This part carries a magnetic ring on the end of a motor shaft that turns at 3,100 rpm. Take the shaft's end face as zero, with up toward the circuit board.

The shaft is 23.94 mm outside and 20.5 mm inside, with two flats 22.8 mm across. A circlip on it reaches up to −3.8 mm. The magnetic ring, 42 x 50 mm and 1.2 mm thick, is bonded on with its underside at +5.0 mm. The board's underside is at +7.5 mm.

Inside turns a second encoder ring at joint speed: 24.5 mm in diameter from +1.7 mm, and 34 mm from +4.4 to +6.2 mm. Its M2 set screw sits at +3.1 mm and must be reachable with everything in place. A 19 mm cable tube passes through the centre.

The part must come off for brake service and return to the same height. We need 18,000 a year.

Two rings at nearly the same height, one inside the other, call for a cup. I turn it from 6061-T6, which is light and does not disturb the magnetic tracks.

A thin floor, 1.1 mm thick with a 21.5 mm hole, rests on the shaft's end and sets the height each time. Below it a 28.8 mm collar fits over the shaft. Its lower edge stops at −3.5 mm, 0.3 mm above the circlip. Two opposite M2 set screws in this collar press on the shaft's flats, so they hold it in angle and keep it balanced.

The cup's 39 mm bore leaves 2.5 mm all round the inner ring. Its 50 mm rim supports the magnetic ring, which a 41.94 mm spigot centres. The top ends at +6.2 mm, level with the ring and 1.3 mm under the board. Two more cross holes at +3.1 mm let a key through to the inner ring's screw.

The model, in CadQuery:

```python
"""Large encoder hub. Up is toward the circuit board; the shaft's end face, the brief's zero, lies at z = 14.5 (SHAFT_TOP)."""

import cadquery as cq

BOND = 0.06
SHAFT_FLAT = 0.6
HUB_AT = 11
SHAFT_TOP = 14.5
HUB_FLOOR = 15.6
RING_AT = 19.5
RING_TOP = 20.7
SET_SCREW, HUB_SCREW_AT, COLLAR_SCREW_AT = (2, 3), 12.8, 17.6

bearing = (25, 37, 7)  # bore, outside, width
encoder = (42, 50, 56)  # motor ring: bore, outside, pole pairs
brake_d = bearing[0] - 1
flats = brake_d - 2 * SHAFT_FLAT


def steps(start, *lands):
    """Points (radius, z) along lands given as (diameter, z where it ends)."""
    chain = []
    for d, end in lands:
        chain += [(d / 2, start), (d / 2, end)]
        start = end
    return chain


def eased(chain, side, c):
    """Chamfers both ends of an outside (1) or a bore (-1)."""
    (r0, z0), (r1, z1) = chain[0], chain[-1]
    return [(r0 - side * c, z0), (r0, z0 + c), *chain[1:-1], (r1, z1 - c), (r1 - side * c, z1)]


def encoder_hub_profile():
    """Its floor rests on the shaft's end."""
    bore, outside, _ = encoder
    return (eased(steps(HUB_AT, (flats + 2 * SET_SCREW[1], SHAFT_TOP), (outside, RING_AT), (bore - BOND, RING_TOP)), 1, 0.3),
            eased(steps(HUB_AT, (brake_d, SHAFT_TOP), (brake_d - 2.5, HUB_FLOOR), (bore - 3, RING_TOP)), -1, 0.3))


outer, inner = encoder_hub_profile()
hub = cq.Workplane("YZ").polyline(outer + inner[::-1]).close().revolve(360, (0, 0), (0, 1))

# its own set screws, and the key's way to the output ring's
screw_holes = (
    cq.Workplane("YZ")
    .pushPoints([(0, HUB_SCREW_AT), (0, COLLAR_SCREW_AT)])
    .circle(SET_SCREW[0] / 2)
    .extrude(encoder[1], both=True)
)

result = hub.cut(screw_holes)
```
